In each side of a rack-carrying robot, a wheel rocker and a caster lever are tied together so that the casters press the drive wheel down. Your part is one half of that tie: two identical pieces, one on each face, join two pins.

Both rocker and lever are 12 mm thick and lie in the same plane. Their pins are 12 mm, ground to 11.96, with centres 48 mm apart, one above the other. Each pin turns in a dry bush in its arm and is held endwise by circlips outside your parts. The arms tilt by up to 2.5 and 4.6 degrees.

The pair carries 1.1 kN of tension at worst; allow double for floor joints. Outboard, the turning tyre is only 13 mm from the arms' faces, and the pin's end with its circlip needs 4 mm of that. Unequal centres within a pair would twist the pins. 6,000 a year.

Each plate takes half the tension, 0.55 kN. A flat link with rounded ends does this, laser-cut from 4 mm S355.

The thickness comes from the tyre. With 0.5 mm of side play, 4 mm of plate and 4 mm of pin end, 4.5 mm stays free. The link is 26 mm wide, so 7 mm of steel stands each side of a hole. The weakest section is (26 − 12) × 4 = 56 mm², which carries 10 MPa, or 20 with the shock allowance. The pin presses on its hole with 550 / (12 × 4) = 11 MPa.

A laser's hole is neither round nor placed well enough for a pivot. Both 12 mm holes are therefore drilled and reamed in one jig, which keeps every plate's 48 mm centres alike, and any two plates make a pair. The plates are tumbled and blackened. With no handed features they fit either side, either way up.

The part in build123d (millimetres):

```python
"""Shackle plate."""

from build123d import *

ON_Z = (Align.CENTER, Align.CENTER, Align.MIN)
SHACKLE_Z = (112, 64)
SHACKLE_D = 12
SHACKLE_W = 26
SHACKLE_T = 4


def rod(d, z0, z1, at=((0, 0),), mode=Mode.ADD):
    with Locations(*[(x, y, z0) for x, y in at]):
        Cylinder(d / 2, z1 - z0, align=ON_Z, mode=mode)


def holes(d, z0, z1, at=((0, 0),)):
    rod(d, z0, z1, at, Mode.SUBTRACT)


SHACKLE_EYES = [(0, 0), (0, SHACKLE_Z[0] - SHACKLE_Z[1])]

with BuildPart() as plate:
    with BuildSketch():
        with Locations((0, SHACKLE_EYES[1][1] / 2)):
            SlotCenterToCenter(SHACKLE_EYES[1][1], SHACKLE_W, rotation=90)
    extrude(amount=SHACKLE_T)
    holes(SHACKLE_D, 0, SHACKLE_T, SHACKLE_EYES)

result = plate.part
```
